To wash a French press, the user unscrews its filter by turning the lowest plate, 86 mm across, with the fingers; this part gives that plate its thread and must never come off it. The plate is 0.61 mm sheet with a flat middle 12.9 mm wide and a hexagonal hole 7.1 mm across flats. The rod has an M5 thread that ends 6 mm below the plate's underside, and a wire screen lies 0.5 mm above the plate's upper face. Finger torque is up to 0.5 N m, and lifting the plunger pulls with at most 40 N. It sits in wet coffee grounds; 200,000 are needed a year.

Torque and a permanent hold both come from one shape. The nut is 304, cold headed, with a round body 10 mm across and 6 mm high, and on top of it a hexagonal spigot 7 mm across flats. The spigot fills the plate's hole and takes the torque. Its end is then spread over the plate as a lip, 9.2 mm wide and 0.5 mm thick, which just fills the room under the screen. A weld would do as well, but discolours the steel.

The M5 thread runs through the whole body, 7.5 turns, far more than 40 N asks. Through spigot and lip the hole widens to 5.3 mm, so that spreading the lip can't close the thread. The lower edge is rounded to 1 mm, which suits the heading die and rinses clean.

CAD program (FreeCAD, mm):

```python
"""Centre nut. The hexagon spigot keys it in the retainer plate, and is spread over it as a lip.

Z = 0 is the nut's lower end; the plate's underside lies at Z = NUT_H.
"""

import FreeCAD as App
import Part
from FreeCAD import Vector
from math import cos, pi, radians, sin, sqrt

M5 = 5
PLATE_T = 0.61
ROD_HOLE = 5.3
DISH = 0.5
NUT_D, NUT_H, SPIGOT_AF, LIP_D = 10, 6, 7, 9.2
staked = True

hexagon, lip, hole = sqrt(3) / 2 * SPIGOT_AF ** 2, pi * LIP_D ** 2 / 4, pi * ROD_HOLE ** 2 / 4

nut = Part.makeCylinder(NUT_D / 2, NUT_H)
nut = nut.makeFillet(1, [e for e in nut.Edges if e.CenterOfMass.z < 1e-6])

spigot_r = SPIGOT_AF / cos(radians(30)) / 2
corners = [
    Vector(spigot_r * cos(radians(a)), spigot_r * sin(radians(a)), NUT_H)
    for a in range(0, 360, 60)
]
spigot_h = PLATE_T if staked else PLATE_T + DISH * (lip - hole) / (hexagon - hole)
spigot = Part.Face(Part.makePolygon(corners + corners[:1])).extrude(Vector(0, 0, spigot_h))
nut = nut.fuse(spigot)
if staked:
    nut = nut.fuse(Part.makeCylinder(LIP_D / 2, DISH, Vector(0, 0, NUT_H + PLATE_T)))

thread = Part.makeCylinder(M5 / 2, 2 * NUT_H)
rod_hole = Part.makeCylinder(ROD_HOLE / 2, NUT_H, Vector(0, 0, NUT_H))

result = nut.cut(thread).cut(rod_hole)
Part.show(result)
```
